A cylindrical cell, 18.4 mm in diameter, 68 mm long and 37 g, lies on its side in a battery bay and must not rattle as the appliance drives or is carried. Two saddles hold it from above, 20.4 mm to each side of its middle. Below it, a flat door closes the bay and leaves 1.7 mm under the cell's lowest line. A connector lies on the same door, its near side 11.5 mm from the cell's axis. The part needed is whatever fills that gap and takes up the tolerances; 100,000 a year, indoors and dry.

The gap varies with the cell, the bay and the door, so a soft piece suits it better than a moulded rib. I use a foam strip, die-cut from sheet and stuck to the door, so that it comes away with the door when the cell is changed.

At 2.5 mm thick it is squeezed by 0.8 mm, about a third, under the cell's lowest line. That leaves room both for a smaller cell and for a larger one.

A length of 50 mm reaches past both saddles, at ±20.4 mm, so the foam pushes directly against each of them and doesn't tip the cell. The width of 10 mm stays 6.5 mm clear of the connector. Corners of 1 mm radius are less likely to peel than sharp ones.

CAD program (CadQuery, mm):

```python
"""Cell pad."""

import cadquery as cq

CELL_PAD_THICK = 2.5


cushion = (
    cq.Workplane("XY")
    .rect(50, 10)
    .extrude(CELL_PAD_THICK)
    .edges("|Z")
    .fillet(1)
)

result = cushion
```
